- Holds a small motor down in its housing on a model boat.
- Datum: the motor's axis at its front face; x toward the terminals, z up.
- Motor: 20.1 mm round, 15.1 mm over upright flats, 25 mm long. End bosses of 6.1 mm (front) and 10 mm (rear) lie in open seats in the housing.
- Housing top: z = 3.4. It has 1.7 mm pilot holes at (x, y) = (-3.7, 8.3) and (30.3, -8.3), and a 2.4 mm hole, 2 mm deep, at (-3.7, -8.3).
- Two solder tags, 2 mm wide and 5 mm apart, rise at x = 22.5 to z = 14.
- Side plates stand at y = ±11.
- The gears push with up to 1 N. The motor weighs 17 g, 17 N in a drop, mostly into its seats.
- Motor heat, sun, spray. 10 a year, no moulds.

The motor must sit hard in its seats, whatever its tolerance. So the cap is a saddle that touches only the crown of the can, with 0.25 mm of play at each flat. Its feet stop 0.4 mm above the housing, and the screws therefore squeeze the motor and not the housing.

A thin saddle with openings on every side would be slow to mill. Printed in nylon powder it needs no tool, and PA12 is tough enough to flex under the screws.

The wall is 1.4 mm, but 0.9 mm at the terminals' end, and the feet are 2 mm thick. Two screws at opposite corners clamp it, and a 2 mm peg in the third hole keeps it from turning. The feet end 0.2 mm inside the side plates.

Windows 12.5 mm long and 5 mm high, open at the bottom, leave the can's flats bare to the air, and a 3 x 7 mm slot lets the solder tags through. There is a finger grip on one side and a round rib along each shoulder.

The model, in FreeCAD:

```python
"""Motor cap. A saddle that bears on the can's crown only.

The origin lies 12.1 under the motor's axis, at its front face; x toward the terminals, z up.
"""

import math

import FreeCAD as App
import Part
from FreeCAD import Vector

END_CHAMFER, EDGE_BREAK = 0.3, 0.2  # chamfer on the peg's tip; gap from the feet to each side plate
CHEEK_GAP = 22
TAPPING_CLEAR = 2.7
MOTOR_D = 20.1
MOTOR_FLATS = 15.1
MOTOR_L = 25
MOTOR_BOSS_D = 6.1
BRUSH_BOSS_D = 10
TAG_AT = 22.5
TAG_PITCH = 5
TAG_W = 2
MODULE = 0.5
PINION_TEETH = 8
WHEEL_TEETH = 40
MESH_PLAY = 0.1
CENTRES = MODULE * (PINION_TEETH + WHEEL_TEETH) / 2 + MESH_PLAY
WHEEL_W = 3
WHEEL_HUB_L = 4
WHEEL_BOSS_H = 0.5
WHEEL_L = WHEEL_HUB_L + WHEEL_W + WHEEL_BOSS_H
WHEEL_PLAY, BEARING_WALL = 0.2, 2.5
HOUSING_TOP = 15.5
HOUSING_END = 33
BAY_FORE = -BEARING_WALL
BAY_AFT = BAY_FORE - WHEEL_L - 2 * WHEEL_PLAY
HOUSING_AFT = BAY_AFT - BEARING_WALL
PINION_ROOM_W = 12
MOTOR_PLAY = 0.25
CAN_ROOM_L = MOTOR_L + MOTOR_PLAY
BOSS_CLEAR = 1
CAP_SCREW_Y, LUG_R = 8.3, 2.7
CAP_SCREWS = [(-3.7, CAP_SCREW_Y), (30.3, -CAP_SCREW_Y)]
CAP_PEG = (CAP_SCREWS[0][0], -CAP_SCREW_Y)
PEG_D = 2
PEG_L = 2
CLAMP_GAP = 0.4  # under the cap's feet, so that its screws squeeze the motor into its seats
CAP_Z = HOUSING_TOP + CLAMP_GAP
CAP_WALL, CAP_END_WALL, CAP_FOOT_T, CAP_FOOT_AFT, CAP_EDGE_R = 1.4, 0.9, 2, -6.6, 0.8
WINDOW_FROM, WINDOW_TO, WINDOW_SILL, WINDOW_TOP = 7.5, 20, 11, 21
GRIP_AT, GRIP_R, GRIP_Y, GRIP_T = (3.5, 21), 4.5, 4.5, 3.5
RIB_R, RIB_Y, RIB_Z, RIB_L = 1.3, 4.5, 22.4, 21  # a round rib on each shoulder
X, Y, Z = Vector(1, 0, 0), Vector(0, 1, 0), Vector(0, 0, 1)


def can_outline(round_by=0, flats_by=0):
    """Section of the 130 can, flats upright, on the motor's axis; grown by so much on the round and on each flat."""
    r = MOTOR_D / 2 + round_by
    y = MOTOR_FLATS / 2 + flats_by
    z = math.sqrt(r**2 - y**2)
    a, b = Vector(0, y, CENTRES + z), Vector(0, -y, CENTRES + z)
    c, d = Vector(0, -y, CENTRES - z), Vector(0, y, CENTRES - z)
    return Part.Face(Part.Wire([
        Part.Arc(a, Vector(0, 0, CENTRES + r), b).toShape(),
        Part.LineSegment(b, c).toShape(),
        Part.Arc(c, Vector(0, 0, CENTRES - r), d).toShape(),
        Part.LineSegment(d, a).toShape(),
    ]))


def rounded_box(length, width, height, corner, along):
    """Box from its low corner, with its four edges along one axis rounded."""
    box = Part.makeBox(length, width, height, corner)
    edges = [e for e in box.Edges if abs(e.tangentAt(e.FirstParameter).dot(along)) > 0.5]
    return box.makeFillet(CAP_EDGE_R, edges)


half = CHEEK_GAP / 2 - EDGE_BREAK
foot_w = half - PINION_ROOM_W / 2

arch = can_outline(CAP_WALL, CAP_WALL + MOTOR_PLAY).extrude(X * (CAN_ROOM_L + CAP_WALL + CAP_END_WALL))
arch.translate(Vector(-CAP_WALL, 0, 0))
arch = arch.makeFillet(2 * CAP_WALL, [e for e in arch.Edges if e.BoundBox.XLength > 1])
arch = arch.makeFillet(CAP_EDGE_R, [e for e in arch.Edges if e.BoundBox.XLength < 0.1])
arch = arch.common(Part.makeBox(2 * MOTOR_L, 2 * MOTOR_D, MOTOR_D, Vector(-MOTOR_L / 2, -MOTOR_D, CAP_Z)))

# finger grip
grip = Part.makeCylinder(GRIP_R, GRIP_T, Vector(GRIP_AT[0], GRIP_Y + GRIP_T, GRIP_AT[1]), -Y)

# ribs
bend = RIB_R * math.sqrt(0.5)
tip_a, tip_b = Vector(0, RIB_Y, RIB_Z), Vector(RIB_L, RIB_Y, RIB_Z)
side_a, side_b = Vector(RIB_R, RIB_Y + RIB_R, RIB_Z), Vector(RIB_L - RIB_R, RIB_Y + RIB_R, RIB_Z)
rib = Part.Face(Part.Wire([
    Part.Arc(tip_a, Vector(RIB_R - bend, RIB_Y + bend, RIB_Z), side_a).toShape(),
    Part.LineSegment(side_a, side_b).toShape(),
    Part.Arc(side_b, Vector(RIB_L - RIB_R + bend, RIB_Y + bend, RIB_Z), tip_b).toShape(),
    Part.LineSegment(tip_b, tip_a).toShape(),
])).revolve(tip_a, X, 360)
ribs = [rib, rib.mirror(Vector(0, 0, 0), Y)]

# two feet at the motor's front, one at its rear
feet = [
    rounded_box(x_to - x_from, foot_w, CAP_FOOT_T, Vector(x_from, y, CAP_Z), Z)
    for x_from, x_to, y in (
        (CAP_FOOT_AFT, WINDOW_FROM, -half),
        (CAP_FOOT_AFT, WINDOW_FROM, half - foot_w),
        (WINDOW_TO, CAP_SCREWS[1][0] + LUG_R, -half),
    )
]
cap = arch.multiFuse([grip] + ribs + feet).removeSplitter()

cap = cap.cut(can_outline(0, MOTOR_PLAY).extrude(X * CAN_ROOM_L))
for boss, start, length in ((MOTOR_BOSS_D, 0, -HOUSING_AFT), (BRUSH_BOSS_D, HOUSING_END, HOUSING_END)):
    cap = cap.cut(Part.makeCylinder((boss + BOSS_CLEAR) / 2, length, Vector(start, 0, CENTRES), -X))

# side windows, which leave the can's flats bare
cap = cap.cut(rounded_box(WINDOW_TO - WINDOW_FROM, 2 * CHEEK_GAP, WINDOW_TOP - WINDOW_SILL,
                          Vector(WINDOW_FROM, -CHEEK_GAP, WINDOW_SILL), Y))

# the motor's solder tags stand through here
tag_l, tag_w = TAG_W + 1, TAG_PITCH + 2
cap = cap.cut(Part.makeBox(tag_l, tag_w, MOTOR_D, Vector(TAG_AT - tag_l / 2, -tag_w / 2, CENTRES)))

for x, y in CAP_SCREWS:
    cap = cap.cut(Part.makeCylinder(TAPPING_CLEAR / 2, CAP_FOOT_T, Vector(x, y, CAP_Z)))

peg = Part.makeCylinder(PEG_D / 2, PEG_L, Vector(*CAP_PEG, CAP_Z - PEG_L))
peg = peg.makeChamfer(END_CHAMFER, [e for e in peg.Edges if e.BoundBox.ZMax < CAP_Z - PEG_L / 2])

result = cap.fuse(peg).removeSplitter()
Part.show(result)
```
